The open end of a drone's carbon arm tube, 40 mm outside and 36 inside, carries a position lamp, and this part closes the tube and holds the lamp. Outward from the tube's end it bears a flat LED board, 36 mm across and 1.6 thick, and a clear lens 44 mm across, both held by two M3 × 20 screws, 12 mm to each side of the axis, whose heads bear 15 mm above the lens's rim; a 3 mm cable comes out of the tube to the board. The lamp's heat has to leave through it, spray gets in behind the lens, and the yearly need is 1,200.

A round plug with a flange does the job, turned from 6061 bar before the two holes are tapped. Aluminium takes the heat from the board, which lies flat on the flange. Left bare, it would corrode in the spray, and fastest where it touches the carbon. So the plug is anodised after tapping, threads and all, and the adhesive also covers the tube's cut end, under the flange.

The flange is 44 mm across, like the lens, so it covers the tube's cut end. Flat on that end it would squeeze the adhesive out, and only the anodising would part it from the carbon. So its back stands 0.2 mm off, and 0.2 mm glass beads, strewn on the adhesive under the flange, keep that gap while it sets. They are too big to slip in beside the spigot. The flange is 3.8 mm thick there, but 4 mm in the middle, which gives the M3 screws eight turns. With 5 mm of screw left below the lens, their tips stand out by 1 mm at the back.

The spigot is 35.9 mm across and reaches 6 mm into the tube, with a chamfered end; 0.05 mm all round is left for adhesive. It is bored to 32 mm, which saves weight and keeps clear of the screw tips. An 8 mm hole in the middle passes the cable with room to feed it through.

The part in build123d (millimetres):

```python
"""Lamp base. z = 0 is the flange's outer face, 4 mm beyond the tube's end; +z points out of the tube."""

from build123d import *

TUBE_BORE = 36
LAMP_D = 44
LAMP_FLANGE = 4
LAMP_PLUG = 6
LAMP_GLUE = 0.2  # adhesive between the flange and the tube's cut end
LAMP_SCREW_R = 12
ADD = Mode.ADD
CUT = Mode.SUBTRACT
LOW = (Align.CENTER, Align.CENTER, Align.MIN)


def outline(points):
    """A sketch through corners (u, v) or (u, v, radius)."""
    with BuildSketch(mode=Mode.PRIVATE) as sketch:
        area = sum(a[0] * b[1] - a[1] * b[0] for a, b in zip(points, [*points[1:], points[0]]))
        Polygon(*[p[:2] for p in points][::1 if area > 0 else -1], align=None)
        for u, v, *radius in points:
            if radius and radius[0]:
                fillet(sketch.vertices().sort_by_distance((u, v, 0))[0], radius[0])
    return sketch.sketch.face()


def discs(d, w0, w1, at=((0, 0),), on=Plane.XY, mode=ADD):
    with Locations(on.offset(min(w0, w1))), Locations(*at):
        Cylinder(d / 2, abs(w1 - w0), align=LOW, mode=mode)


def holes(d, w0, w1, at=((0, 0),), on=Plane.XY):
    discs(d, w0, w1, at, on, CUT)


def turned(profile, on=Plane.XY, mode=ADD):
    """Revolves (radius, height) corners about the plane's normal."""
    revolve(on * (Plane.XZ * outline(profile)), Axis(on.origin, on.z_dir), mode=mode)


LAMP_SCREWS = [(-LAMP_SCREW_R, 0), (LAMP_SCREW_R, 0)]
LAMP_OUTSIDE = [(TUBE_BORE / 2 - 0.55, -LAMP_FLANGE - LAMP_PLUG), (TUBE_BORE / 2 - 0.05, 0.5 - LAMP_FLANGE - LAMP_PLUG), (TUBE_BORE / 2 - 0.05, LAMP_GLUE - LAMP_FLANGE), (LAMP_D / 2, LAMP_GLUE - LAMP_FLANGE), (LAMP_D / 2, 0)]
LAMP_INSIDE = [(16, -LAMP_FLANGE - LAMP_PLUG), (16, -LAMP_FLANGE), (4, -LAMP_FLANGE), (4, 0)]

with BuildPart() as base:
    turned([*LAMP_OUTSIDE, *reversed(LAMP_INSIDE)])
    holes(3, -LAMP_FLANGE, 0, LAMP_SCREWS)  # M3, tapped before the plug is anodised

result = base.part
```
